- Movable rear surface of a drone's V-tail. One design should serve both sides.
- Datum: the fixed face at its inboard end; s runs along the span. The other fixed face is at s = 342.4.
- It turns 25 degrees each way on a 2.5 mm stainless wire that runs through from face to face.
- From hinge to trailing edge it measures 69 mm inboard and 50 mm outboard. The tail ahead is 15 mm thick at the hinge inboard and 11 mm outboard.
- A web stands 9.5 mm ahead of the hinge line. The tail's skins, 0.75 mm thick, reach over the nose from above and below, and end 3 mm ahead of the hinge line.
- A control horn with a 24 × 14 mm foot is glued underneath at s = 86.
- Loads at 40 m/s: 20 N of air force and 0.3 N m about the hinge. A stalled servo can push the horn with 96 N.
- Sun can heat it to 70 °C. Rain.
- Two for each aircraft, 200 a year.

Heat sets the length. Nylon grows by about 110 × 10⁻⁶ × 340 mm × 50 K = 1.9 mm between 20 and 70 °C. The thrust collars at the two ends are therefore 340 mm apart over all, with 2.4 mm of play in total, and the surface cannot jam.

It is sintered from PA12 as one hollow piece with 0.9 mm walls. The section is symmetric, so turning it over makes the other side's part. The nose is round about the hinge, 6.7 mm in radius inboard and 4.8 outboard, which clears the web at every angle and lies 1 mm inside the skins' edges.

Three ribs, 2 mm thick, hold the walls apart. The first stands directly above the horn and takes the servo's push. Only the ends are reamed to 2.55 mm for the wire. The ribs have 2.75 mm holes, so small errors of line do not make the hinge stiff.

Holes of 4.5 mm through ends and ribs, 10 mm behind the hinge, let the loose powder out.

CAD program (build123d, mm):

```python
"""Ruddervator. Hollow, with three ribs and two reamed thrust collars on the hinge wire; the holes behind it let the powder out.

y runs along the span, and s = 0 lies at y = 69.8. x runs aft: the hinge line is at x = 1682 inboard and 1750 outboard, at z = 0.
"""

import math
from build123d import *

HULL_END = 1789
TAIL_FOIL = (0.1, 0)
EDGE = 1.3
HINGE_D = 2.5
HINGE_BORE = 2.55
HINGE_PLAY = 0.25
TAIL = ((70, 1470, 1751), (412, 1613, 1800), TAIL_FOIL)
TAIL_HINGE = (1682, 1750)
RUDDER_GAP = 2
RUDDER_RIBS, RUDDER_PLAY = (156, 241, 326), 1  # play: at each thrust collar, as the nylon grows more with heat than the tail


def lines(*points):
    return [Edge.make_line(a, b) for a, b in zip(points, points[1:])]


def station(panel, span):
    """Leading edge, trailing edge and aerofoil of a straight-tapered panel at that span."""
    a, b, foil = panel
    t = (span - a[0]) / (b[0] - a[0])
    return a[1] + t * (b[1] - a[1]), a[2] + t * (b[2] - a[2]), foil


def height(place, x, side, edge=EDGE):
    """The height of an aerofoil's upper (side 1) or lower (side -1) surface over its chord."""
    lead, trail, (thick, camber) = place
    u = max((x - lead) / (trail - lead), 0)
    half = 5 * thick * (0.2969 * u ** 0.5 - 0.126 * u - 0.3516 * u ** 2 + 0.2843 * u ** 3 - 0.1036 * u ** 4) * (1 - 0.1 * u)
    return (trail - lead) * (side * half + 4 * camber * u * (1 - u)) + side * edge * u


def wedge_angle(nose, chord):
    return math.asin(nose / math.hypot(chord, EDGE)) - math.atan(EDGE / chord)


def wedge(nose, chord, inset=0.0, end=None):
    """A control surface's section in XY: a round nose about the hinge, and straight flanks to x = end."""
    slope, r, end = wedge_angle(nose, chord), nose - inset, end or chord
    x, y, tail = r * math.sin(slope), r * math.cos(slope), r / math.cos(slope) - end * math.tan(slope)
    return Wire([Edge.make_three_point_arc((x, y), (-r, 0), (x, -y)), *lines((x, -y), (end, -tail), (end, tail), (x, y))])


def tail_hinge(span):
    return TAIL_HINGE[0] + (TAIL_HINGE[1] - TAIL_HINGE[0]) * (span - TAIL[0][0]) / (TAIL[1][0] - TAIL[0][0])


def rudder_size(span):
    """The ruddervator's nose radius and chord."""
    place = station(TAIL, span)
    return height(place, tail_hinge(span), 1) - 0.9, place[1] - tail_hinge(span)


def rod(start, way, d, length):
    return Solid.make_cylinder(d / 2, length, Plane(start, z_dir=way))


def block(x0, x1, y0, y1, z0, z1):
    return Solid.make_box(abs(x1 - x0), abs(y1 - y0), abs(z1 - z0), Plane((min(x0, x1), min(y0, y1), min(z0, z1))))


INBOARD = Rot(90, 0, 0)
TAIL_HINGE_WAY = Vector(TAIL_HINGE[1] - TAIL_HINGE[0], TAIL[1][0] - TAIL[0][0], 0).normalized()
TAIL_WIRE_FROM, TAIL_WIRE = Vector(tail_hinge(36.5), 36.5, 0), 394

ends = (TAIL[0][0] + RUDDER_GAP, TAIL[1][0] - RUDDER_GAP)

def body(wall, back):
    sections = []
    for y in (ends[0] + back, ends[1] - back):
        nose, chord = rudder_size(y)
        sections.append(Pos(tail_hinge(y), y, 0) * INBOARD * wedge(nose, chord, wall, 0.85 * chord if wall else None))
    return Solid.make_loft(sections, ruled=True)

outside, room = body(0, 0), body(0.9, 5)
with BuildPart() as rudder:
    add(rod(TAIL_WIRE_FROM, TAIL_HINGE_WAY, HINGE_D + 3, TAIL_WIRE))
    add(block(TAIL_HINGE[0] - 20, HULL_END, TAIL[0][0] + RUDDER_PLAY, TAIL[1][0] - RUDDER_PLAY, -20, 20), mode=Mode.INTERSECT)
    add(outside)
    with BuildPart(mode=Mode.SUBTRACT):
        add(room)
        add([block(TAIL_HINGE[0] - 20, HULL_END + 20, y - 1, y + 1, -20, 20) for y in RUDDER_RIBS], mode=Mode.SUBTRACT)
    add(rod(TAIL_WIRE_FROM, TAIL_HINGE_WAY, HINGE_BORE, TAIL_WIRE), mode=Mode.SUBTRACT)
    add([rod((tail_hinge(y - 5), y - 5, 0), TAIL_HINGE_WAY, HINGE_D + HINGE_PLAY, 10) for y in RUDDER_RIBS], mode=Mode.SUBTRACT)
    add([rod((tail_hinge(y) + 10, y - 8, 0), (0, 1, 0), 4.5, 16) for y in (*ends, *RUDDER_RIBS)], mode=Mode.SUBTRACT)

result = rudder.part
```
